This wall closes the rear of a drone's electronics bay against spray, between two aluminium plates 65 mm apart. Taking the centre of the bay's floor as datum, the plates' rear edge lies at y = 212.4 mm and is straight for 169 mm; at each end it turns forward by 50° and runs 32 mm to the flank of a hinge block. Two 8 mm posts stand at x = ±76, y = 205 mm and can locate the wall. An arming button and a vent, both M12 with nuts behind, sit at x = ±30 mm, 35 mm above the floor. A foam strip, 2 mm thick and to be squeezed to 1.4 mm, seals the top, and silicone seals the floor and the joints between the wall's ends and the hinge blocks. The wall carries no flight loads but must be free to expand on the plates. We build 100 a year.

At 100 a year, a wall with lips, sleeves and two bent ends suits powder printing in PA12, with no tool to pay for.

The wall is 2 mm thick and 63.6 mm high, which leaves the 1.4 mm for the squeezed foam. Lips reaching 6 mm in from the outer face run along top and bottom; the upper one gives the foam a seat and both stiffen the skin.

Nylon grows more than aluminium when warm, so the wall is not screwed down. Two 13 mm sleeves slip over the posts and hold it in place; their bores are slots, 8.3 mm wide and 9.3 mm long in x. At the floor only the outer 2 mm skin touches the plate. Behind it the lip is raised by 1.5 mm, and the silicone in that rebate seals while it lets the wall move.

The ends stop 1.5 mm short of the hinge blocks, and silicone closes these gaps too. Button and vent pass through 12.3 mm holes in the plain skin, where their nuts lie flat.

The slots and end gaps are sized for heat. PA12 grows about 0.08 mm per metre and kelvin more than aluminium, so 40 K of warming asks for 0.49 mm over the 152 mm between the posts, and pushes each end 0.26 mm towards its hinge block. Round 8.3 mm bores would give only 0.3 mm between the posts; the slots give 1.3 mm. At the ends, a plain fitting gap of 0.15 mm would close, and in a 1 mm gap the silicone would be squeezed by 26%, where common sealants take about 25%. In 1.5 mm it is squeezed by 17%.

The part in OpenSCAD (millimetres):

```openscad
// Tail wall.

$fn = 96;
eps = 0.01;

FIT = 0.3;
PANEL_THREAD = 12;
PANEL_HOLE = PANEL_THREAD + FIT;
PLATE = 2;
BELLY = 450;
HUB_H = 65;
FLOOR = BELLY + PLATE;
CORNER_W = 116;
CORNER_R = 6;
WALL = 2;
WALL_LIP = 6;
SEALANT = 1.5;  // rebate under the walls and gap at their ends: its bead lets the nylon move on the aluminium
SPACER_D = 8;
SPACER_RING = 13;
SLOT_PLAY = 1;  // further play of the sleeves along the wall, for the nylon's growth
END_SPACER = [76, 205];
FACE_Z = 487;
TAIL_X = 30;
GASKET = 1.4;
WALL_H = HUB_H - GASKET;  // a foam gasket closes the rest
HINGE_AT = [117, 164];
HEADING = 40;
DIHEDRAL = 6;
PIVOT_UP = 10.5;
PIVOT_DROP = 27;
KNUCKLE_UNDER = 22;
BLOCK_W = 51;
CORNER = (PIVOT_DROP - KNUCKLE_UNDER + PIVOT_UP * sin(DIHEDRAL)) / cos(DIHEDRAL);  // the plate's edge stops the folded arm
QUARTERS = [[-1, -1], [1, -1], [1, 1], [-1, 1]];  // front left, front right, rear right, rear left

function heading(q) = q.y * (90 - q.x * (90 - HEADING));

// A point in the frame of a corner's hinge
function at(q, x, y) = let (a = heading(q)) [
    q.x * HINGE_AT.x + x * cos(a) - y * sin(a),
    q.y * HINGE_AT.y + x * sin(a) + y * cos(a)
];

HUB_POINTS = [for (q = QUARTERS, side = [-1, 1]) at(q, CORNER, side * CORNER_W / 2)];
TAIL_Y = max([for (p = HUB_POINTS) p.y]);
TAIL_SPACERS = [for (i = [-1, 1]) [i * END_SPACER.x, END_SPACER.y]];

module hub_outline(inset = 0) {
    offset(r = CORNER_R + 1 - inset)
        offset(delta = -(CORNER_R + 1))
            polygon(HUB_POINTS);
}

// The lipped walls all round the hub, parted by the hinge blocks
module lipped_walls() {
    difference() {
        linear_extrude(WALL_H) hub_outline();
        translate([0, 0, SEALANT + WALL])
            linear_extrude(WALL_H - SEALANT - 2 * WALL) hub_outline(WALL);
        translate([0, 0, -eps])
            linear_extrude(HUB_H) hub_outline(WALL_LIP);
        for (q = QUARTERS)
            translate([q.x * HINGE_AT.x, q.y * HINGE_AT.y, 0])
                rotate(heading(q))
                    cube([2 * BLOCK_W, BLOCK_W + 2 * SEALANT, 4 * HUB_H], center = true);
    }
}

module slot(length, width) {
    hull()
        for (i = [-1, 1])
            translate([i * (length - width) / 2, 0]) circle(d = width);
}

// The wall between the two rear hinge blocks, with its lips, its sleeves for the spacers and a rebate for the sealant.
module hub_wall(spacers) {
    difference() {
        union() {
            intersection() {
                lipped_walls();
                translate([-2 * HINGE_AT.x, HINGE_AT.y, -HUB_H])
                    cube([4 * HINGE_AT.x, HINGE_AT.y, 3 * HUB_H]);
            }
            for (spot = spacers)
                translate(spot) cylinder(d = SPACER_RING, h = WALL_H);
        }
        for (spot = spacers)
            translate([spot.x, spot.y, -eps])
                linear_extrude(HUB_H)
                    slot(SPACER_D + FIT + SLOT_PLAY, SPACER_D + FIT);
        translate([0, 0, -eps])
            linear_extrude(SEALANT + eps) hub_outline(WALL);
    }
}

difference() {
    hub_wall(TAIL_SPACERS);
    for (x = [-TAIL_X, TAIL_X])
        translate([x, TAIL_Y - WALL - eps, FACE_Z - FLOOR])
            rotate([-90, 0, 0])
                cylinder(d = PANEL_HOLE, h = WALL + 1 + eps);
}
```
